Water spilled while filling a cleaning robot collects in a gutter moulded into the top of its water tank. It has to drain down through the tank into a hose, without mixing with the clean water.

- The tank is polyethylene with 6 mm walls. The gutter's floor is at height 0; the tank's underside lies below it at −40. Clean water fills the space between.
- The drain must lie flush with the gutter's floor.
- The hose below has a 25 mm bore.
- Clean water stands up to 220 mm above the underside.
- It must pass 5 L/min with no more than 15 mm of water in the gutter.
- Detergent, no load to speak of.
- 400 a year.

Both walls of the tank have to be sealed round this drain for good, and hardly anything glues to polyethylene. So the drain is polyethylene too, welded to the gutter's floor and to the underside.

The hose sets the outside at 25 mm. A 2 mm wall leaves a 21 mm bore, 346 mm². With 15 mm of water above it, 0.6 × 346 mm² × 0.54 m/s gives 6.8 L/min, enough for the 5 required.

It is 70 mm long: 40 to cross the tank, flush at the top, and 30 below for the hose to push onto. A straight length sawn from pipe meets all of this, so there is no moulding and no fitting.

CAD program (CadQuery, mm):

```python
"""Scupper. Its lower end stands on z = 0, so the gutter's floor lies at z = 70."""

import cadquery as cq

SCUPPER = (25, 2, 70)

d, wall, length = SCUPPER

result = cq.Workplane("XY").circle(d / 2).circle(d / 2 - wall).extrude(length)
```
